A square tube that guides a bumper arm runs lengthwise under the floor of a vehicle's end housing. Near its mouth it needs a bracket that ties it to the floor.

- The tube is 120 mm square, its top touching the floor's underside. As raw hollow section it can be up to 1 mm oversize. Its outer corners have an 8 mm radius.
- Two 9.5 mm gussets run back along the tube's sides, with their middles 65 mm either side of its centre, and are welded to the bracket's rear face.
- When somebody stands on the bumper, the tube's mouth pulls down with up to 6 kN.
- Ground clearance matters: nothing lower than 170 mm under the floor.
- The bracket goes on from below, once the tube is in place. 240 a year.

Since the tube is already up against the floor, a closed ring can't go on. I make a saddle: a U of 12.7 mm S235 plate that is pushed up round the tube and welded to floor and tube.

The slot is 122 mm wide, which lets an oversize tube in, and 120 mm deep, so the tube sits on its bottom; an oversize tube leaves up to 1 mm under the floor for the weld to fill. The slot's lower corners have the tube's own 8 mm radius.

Outside it is 180 × 150 mm. That leaves legs 29 mm wide, enough for a 9.5 mm gusset with a weld on its outer side. Strength is no issue: 6 kN on two legs of 29 × 12.7 mm is 8 MPa. The strip under the tube is worse off, since it bends: as a beam of 151 mm between the legs' middles, 30 mm high and with all 6 kN at its centre, it sees 119 MPa, about half of S235's yield strength. The 30 mm under the tube keeps it 20 mm inside the height limit. It is a flat laser-cut piece with rounded lower corners.

CAD program (CadQuery, mm):

```python
"""Sleeve flange. A saddle round the sleeve, hanging from the floor at z = 0."""

import cadquery as cq

T13 = 12.7
TUBE_WELD = 2
SLEEVE = 120
SLEEVE_WALL = 4
SLEEVE_FLANGE = (180, 150)

wide, high = SLEEVE_FLANGE

notch = (
    cq.Workplane("YZ")
    .center(0, -SLEEVE / 2)
    .rect(SLEEVE + TUBE_WELD, SLEEVE)
    .extrude(-T13)
    .edges("|X and <Z")
    .fillet(2 * SLEEVE_WALL)
)

result = (
    cq.Workplane("YZ")
    .center(0, -high / 2)
    .rect(wide, high)
    .extrude(-T13)
    .edges("|X and <Z")
    .fillet(12)
    .cut(notch)
)
```
